A steel cabinet's door is locked by a quarter-turn cam, and this part gives the cam something to pull against. Take the lock's axis and the inner face of the cabinet's front lip as datums. The 1.5 mm lip begins 81 mm to the side of the axis and is flat as far as 94 mm. The cam is 25.5 mm wide, 10 mm of it the ramp on its leading edge, reaches 40 mm to that side, and pulls forward with its front face 41.5 mm in front of the datum. The door's slanted skin must stay clear: inside, it runs from 94 mm to the side and 24 mm forward to 25 mm to the side and 65 mm forward. The door's seals push with about 50 N at the cam. The cabinet is of welded, coated steel sheet; 1,000 a year.

The cam works 41.5 mm in front of the only wall that can carry it, so the keeper is a Z of 1.5 mm DC01, which welds to the cabinet's own sheet.

Its first leg lies behind the lip and overlaps it by 11 mm for the weld. The web runs 43 mm forward, about 46 mm to the side of the lock's axis, 5 mm beyond the cam's tip. The last leg turns back toward the lock and overlaps the cam by 12 mm. At 50 mm, its height leaves room for the cam's ramp to run on. Above and below it, the web ends 2 mm short of the bend, so that the sheet doesn't tear there.

With a keeper 50 mm high throughout, the lip's edge would be the weak place: the seals alone would give 50 N × 47 mm = 2.3 N m there, and 2,340 / (50 × 1.5² / 6) = 125 MPa. DC01 yields at roughly 200, which takes only 80 N: a light tug of 30 N on the locked door would bend that keeper, and a hard one of 150 N makes it 200 N at the cam and 500 MPa. So the first leg and the web are 180 mm high, centred on the lock and welded over that height, and the web, stiff on edge, spreads the pull along it. The same 200 N then gives 200 × 47 / (180 × 1.5² / 6) = 139 MPa at the lip's edge and, with a lever of 60 mm, 178 MPa in the lip's own bend, the most anywhere. The last leg has a lever of only 12 mm, and takes 200 × 12 / (50 × 1.5² / 6) = 128 MPa. Both bends have a 2 mm inner radius.

The part in CadQuery (millimetres):

```python
"""Door keeper. The lock's axis lies at y = 140, z = 25, and the lip's inner face at x = 9.5; forward is -x."""

import cadquery as cq

SHEET = 1.5
BOX_WIDTH = 475
DOOR_GAP = 8
DOOR_DEPTH = 57
LOCK_Y = 140
LOCK_LENGTH = 25
LOCK_CAM = (40, 18, 2)
KEEPER_HEIGHT = 50  # last leg
ROOT_HEIGHT = 180  # first leg and web, centred on the lock

BEND = 2  # inner radius
BOX_SIDE = (BOX_WIDTH - SHEET) / 2
KEEPER_X, KEEPER_Y = (DOOR_GAP + 1.5 * SHEET, LOCK_LENGTH - DOOR_DEPTH - SHEET / 2), LOCK_Y + LOCK_CAM[0] + 6
WEB_EDGE = KEEPER_X[1] + SHEET / 2 + BEND + 2  # 2 short of the last leg's bend

# faces of the first leg, the last leg and the web
ROOT_BACK, ROOT_FRONT = KEEPER_X[0] + SHEET / 2, KEEPER_X[0] - SHEET / 2
LEG_BACK, LEG_FRONT = KEEPER_X[1] + SHEET / 2, KEEPER_X[1] - SHEET / 2
WEB_IN, WEB_OUT = KEEPER_Y - SHEET / 2, KEEPER_Y + SHEET / 2
MID_Z = KEEPER_HEIGHT / 2


def upright(x, y):
    """Selects the upright edge at x, y."""
    return cq.selectors.NearestToPointSelector((x, y, MID_Z))


result = (
    cq.Workplane("XY", origin=(0, 0, (KEEPER_HEIGHT - ROOT_HEIGHT) / 2))
    .polyline([
        (ROOT_BACK, BOX_SIDE - 5),
        (ROOT_BACK, WEB_IN),
        (LEG_BACK, WEB_IN),
        (LEG_BACK, KEEPER_Y - 18),
        (LEG_FRONT, KEEPER_Y - 18),
        (LEG_FRONT, WEB_OUT),
        (ROOT_FRONT, WEB_OUT),
        (ROOT_FRONT, BOX_SIDE - 5),
    ])
    .close()
    .extrude(ROOT_HEIGHT)
    .edges(upright(LEG_BACK, WEB_IN) + upright(ROOT_FRONT, WEB_OUT))
    .fillet(BEND)
    .edges(upright(ROOT_BACK, WEB_IN) + upright(LEG_FRONT, WEB_OUT))
    .fillet(BEND + SHEET)
)

# below and above the last leg
for z in (-ROOT_HEIGHT, KEEPER_HEIGHT):
    result = result.cut(
        cq.Workplane("XY", origin=(WEB_EDGE - 20, KEEPER_Y, z))
        .box(20, 60, ROOT_HEIGHT, centered=(False, True, False))
    )
```
